A fold-down battery door on an indoor vehicle is held shut by two of these, taken off at each battery change. The deck's skirt and the door's upper edge lie in one plane with a 2.5 mm gap between them, and behind them the frame has two M4 threads for each link, one 14 mm above the skirt's lower edge and the other 28 mm below the first. The frame stands 1 mm back from both sheets, and a shim glued on round each thread fills that gap. The door weighs about 1.5 kg and may pull with 30 N in a van; 80 are needed a year, and they stay in sight and are handled often.

Handled often, lightly loaded and in plain view: that asks for something simple with no sharp corners. It is a flat link in 2 mm 304, the same sheet as its surroundings, cut by laser and tumbled to take off the burr.

Two 4.5 mm holes, 28 mm apart, match the frame's threads. One screw passes through the skirt and the other through the door's edge, so the link bridges the gap and presses both against the shims on the frame.

It is 10 mm wide, which carries a 7 mm M4 head with 1.5 mm to spare all round. Fully rounded ends make it 38 mm long. The 30 N on the door is little for two M4 screws and this section, so nothing thicker is needed. It is the same both ways up, and can't be put back wrongly.

CAD program (OpenSCAD, mm):

```openscad
// Link strap.

$fn = 96;

SHEET = 2;
CLEAR = 4.5; // M4
LINK_PITCH = 28;
LINK_W = 10;
SIDES = [-1, 1];
eps = 0.01;

difference() {
    hull()
        for (j = SIDES)
            translate([0, j * LINK_PITCH / 2, 0])
                cylinder(d = LINK_W, h = SHEET);

    for (j = SIDES)
        translate([0, j * LINK_PITCH / 2, -eps])
            cylinder(d = CLEAR, h = SHEET + 2 * eps);
}
```
